A drone's motor housing is clamped to the end of its arm tube by a split collar. The lower half belongs to the housing; this is the removable upper half.

Distances run back along the tube from its outer end:
- tube 30 mm outside
- housing wall at 4 mm; a notch 18.6 mm wide in the housing's top exposes the tube as far as its end
- lower half from 4 to 43 mm, its joint face 0.5 mm below the tube's axis
- M3 threads in the lower half at 20 and 36 mm, 20 mm either side of the axis
- an M3 through screw passes down through the tube at 36 mm.

Motor thrust of 118 N acts upward 53 mm beyond the tube's end and puts about 9 N m into the collar. 1,200 pieces a year; the workshop removes them for repairs.

At this number the cap is milled from 6061-T6, contoured on end so that bore and outside are cut together.

It is half a ring, 33 mm outside over a 30.05 mm bore and 38 mm long. It stops 0.5 mm above the axis, so a 1 mm gap remains and the screws squeeze the tube rather than the joint. A tongue 17 mm wide runs on into the housing's notch and covers the tube to within 1 mm of its end.

Four lugs, 4 mm thick, carry the screws. If the two pairs took the 9 N m alone, 16 mm apart, each pair would see 560 N and each M3 screw 280 N. The lugs meet the ring in 4 mm radii, and the metal between them is cut away for weight. Flat 6 mm seats take the heads, including the through screw's on the round crown.

CAD program (CadQuery, mm):

```python
"""Collar cap. x runs outward along the tube from the motor's axis, so the tube's outer end is at x = -53; z runs up from the tube's axis."""

import cadquery as cq

M3 = 3
CLEAR = {M3: 3.2}
SPOT_D = 6
SPOT_DEPTH = 0.6
CORNER_R = 2
LUG_ROOT_R = 4  # where a clamp lug meets its ring
TUBE_PLAY = 0.05
ARM_D = 30
SOCKET_D = 33
BOX_ROOT = -57
TUBE_END = -53
TONGUE_W = 17
COLLAR_END, COLLAR_GAP, CAP_GAP = -96, 1, 1
COLLAR_SCREWS_X = (-73, -89)
COLLAR_SCREW_Y = 20
COLLAR_LUG_D = 7
CAP_LUG_T = 4
COLLAR_BOLT_X = -89


def window(x0, x1, y0, y1):
    """A block over this rectangle, up from the collar's split."""
    return (
        cq.Workplane("XY", origin=((x0 + x1) / 2, (y0 + y1) / 2, COLLAR_GAP / 2))
        .rect(x1 - x0, y1 - y0)
        .extrude(SOCKET_D)
    )


COLLAR_SCREWS = [(x, side * COLLAR_SCREW_Y) for x in COLLAR_SCREWS_X for side in (1, -1)]


def collar_section(length, lug_t):
    """A clamp ring with a wing each side, wider than the lugs that the plan leaves of it."""
    section = cq.Workplane("YZ", origin=(COLLAR_END, 0, 0))
    wings = section.rect(2 * SOCKET_D, COLLAR_GAP + 2 * lug_t).extrude(length)
    bore = section.circle((ARM_D + TUBE_PLAY) / 2).extrude(length)
    return (
        section.circle(SOCKET_D / 2)
        .extrude(length)
        .union(wings)
        .edges("|X")
        .filter(lambda e: e.Center().z > 0 and abs(e.Center().y) < SOCKET_D / 2)
        .fillet(LUG_ROOT_R)
        .cut(bore)
    )


def collar_plan(end):
    """The ring's strip and its four lugs."""
    lugs = (
        cq.Workplane("XY", origin=(0, 0, COLLAR_GAP / 2))
        .pushPoints([(x, 0) for x in COLLAR_SCREWS_X])
        .slot2D(2 * COLLAR_SCREW_Y + COLLAR_LUG_D, COLLAR_LUG_D, 90)
        .extrude(SOCKET_D)
    )
    # the corners between the strip's sides and the lugs
    inner_corners = cq.selectors.BoxSelector(
        (COLLAR_END + 1, -SOCKET_D / 2 - 1, 0),
        (end - 1, SOCKET_D / 2 + 1, 2 * SOCKET_D),
    )
    return (
        window(COLLAR_END, end, -SOCKET_D / 2, SOCKET_D / 2)
        .union(lugs)
        .edges("|Z")
        .edges(inner_corners)
        .fillet(CORNER_R)
    )


r, end, tip = SOCKET_D / 2, BOX_ROOT - CAP_GAP, TUBE_END - CAP_GAP
plan = collar_plan(end).union(window(end, tip, -TONGUE_W / 2, TONGUE_W / 2))

cap = (
    collar_section(tip - COLLAR_END, CAP_LUG_T)
    .intersect(plan)
    .copyWorkplane(cq.Workplane("XY", origin=(0, 0, r)))
    .pushPoints(COLLAR_SCREWS)
    .cboreHole(CLEAR[M3], SPOT_D, r - COLLAR_GAP / 2 - CAP_LUG_T, depth=r)
    .pushPoints([(COLLAR_BOLT_X, 0)])
    .cboreHole(CLEAR[M3], SPOT_D, SPOT_DEPTH, depth=r)
)

result = cap
```
